A folding two-blade propeller has its blades pivoting between a yoke below and this cap above. Measure from the rotor's axis and the cap's lower face.

1. The yoke's centre block, 19 mm long and 24 mm wide, bears against the lower face. Four M3 screws on an 18 mm circle pass down through cap and block.
2. At 22 mm to each side stands a bush, 7.96 mm outside and 4.1 mm inside, whose end rises 1.8 mm into the cap. An M4 screw passes through it and clamps cap and yoke on its ends.
3. A 23 mm thrust washer round each bush runs against the lower face.
4. Each blade pulls outward with 1.6 kN at full speed. The cap takes half of it, through the bush.

The shop needs 900 a year.

Half the blade's pull is 0.8 kN, and it enters the cap through a seat only 1.8 mm deep. That is 800 / (8 × 1.8) = 56 MPa of bearing, repeated on every flight, so I choose 7075-T6. The cap is a flat plate with holes, which suits milling.

It is 3 mm thick, so 1.2 mm stays over each bush. The M4 head presses that floor straight on the bush's end. The outline is a 24 mm wide slot shape with its end radii centred on the pivots. It matches the block's width and covers the 23 mm washers. Across a pivot about 53 mm² remains, for 15 MPa, and across the 8 mm centre hole 48 mm², for 17 MPa.

Both bush seats are bored from the lower face, the side that bears on the block, so they stay square to it. The M3 screws' holes are 3.4 mm.

The model, in FreeCAD:

```python
"""Yoke cap."""

import math
import FreeCAD as App
import Part
from FreeCAD import Vector

M3_CLEAR = 3.4
SHAFT_D = 8
PIVOT_R = 22
PROP_CIRCLE = 18
YOKE_WIDTH = 24
CAP_T = 3
BUSH_D = 8
BUSH_BORE = 4.1
BUSH_SEAT = 1.8


def polar(r, angle):
    return r * math.cos(math.radians(angle)), r * math.sin(math.radians(angle))


PROP_HOLES = [polar(PROP_CIRCLE / 2, 45 + 90 * k) for k in range(4)]
PIVOT_HOLES = [(PIVOT_R, 0), (-PIVOT_R, 0)]

r = YOKE_WIDTH / 2
outline = Part.Wire([
    Part.LineSegment(Vector(-PIVOT_R, -r, 0), Vector(PIVOT_R, -r, 0)).toShape(),
    Part.Arc(Vector(PIVOT_R, -r, 0), Vector(PIVOT_R + r, 0, 0), Vector(PIVOT_R, r, 0)).toShape(),
    Part.LineSegment(Vector(PIVOT_R, r, 0), Vector(-PIVOT_R, r, 0)).toShape(),
    Part.Arc(Vector(-PIVOT_R, r, 0), Vector(-PIVOT_R - r, 0, 0), Vector(-PIVOT_R, -r, 0)).toShape(),
])
cap = Part.Face(outline).extrude(Vector(0, 0, CAP_T))

cap = cap.cut(Part.makeCylinder(SHAFT_D / 2, CAP_T))
for x, y in PROP_HOLES:
    cap = cap.cut(Part.makeCylinder(M3_CLEAR / 2, CAP_T, Vector(x, y, 0)))
for x, y in PIVOT_HOLES:
    cap = cap.cut(Part.makeCylinder(BUSH_BORE / 2, CAP_T, Vector(x, y, 0)))
    cap = cap.cut(Part.makeCylinder(BUSH_D / 2, BUSH_SEAT, Vector(x, y, 0)))

result = cap
Part.show(result)
```
